Three of these carry the planet wheels in the output stage of a hip drive; there are two drives in each product, so 12,000 are needed a year.

Heights are from the inner face of the aluminium hub that holds them:
- The hub is 10.8 mm thick. Its reamed hole is 3.98 mm, with a 90 degree mouth 5.2 mm across at height 0.
- A hard washer with a 4.1 mm hole lies on the hub, up to 11.1.
- The planet turns from 11.2 to 17.2 on a dry bush with a 4.03 mm bore, rated at 140 MPa.
- Another wheel turns from 17.3 up.
- The output arm closes the hub's inner face flat at 0, so nothing may stand out there.
- At peak torque the planet pushes sideways with 648 N, in either direction.
- The pin must not creep through the hub toward the next wheel.

The load acts in the middle of the planet, 3.4 mm above the hub, so the pin is a short cantilever. At 4 mm across it sees 648 x 3.4 / 6.28 = 351 MPa. That calls for a tough core, and the dry bush needs a hard, smooth surface. Case-hardened 16MnCr5, ground after hardening, gives both. The case is 0.3 mm deep.

At 12,000 a year the blank is headed from wire. The 5 mm countersunk head stops the press at the right depth and keeps the pin from creeping upward. It lies 0.1 mm under the hub's face, where the arm shuts it in.

The pin is 16.9 mm long and ends at 17.0, short of the next wheel. Nearly all of the bush is carried, at about 30 MPa. A 0.3 mm chamfer leads the end into the 3.98 mm hole.

The model, in CadQuery:

```python
"""Second planet pin. The output arm shuts its head in"""

import cadquery as cq

CHAMFER = 0.3
OUT_BEARING_Z = 9
SLOW_Z = 20.2
SLOW_W = 6
PLANET_PIN_D = 4
PIN_HEAD_D = 5


def planet_pin_outline(length):
    """Its countersunk head lies 0.1 under z = 0 of its carrier, and stops the press."""
    r, head = PLANET_PIN_D / 2, PIN_HEAD_D / 2
    return [(0, 0.1), (head, 0.1), (r, 0.1 + head - r), (r, length - CHAMFER), (r - CHAMFER, length), (0, length)]


SECOND_PIN_L = SLOW_Z + SLOW_W - 0.2 - OUT_BEARING_Z

result = (
    cq.Workplane("XZ")
    .polyline(planet_pin_outline(SECOND_PIN_L))
    .close()
    .revolve(360, (0, 0, 0), (0, 1, 0))
)
```
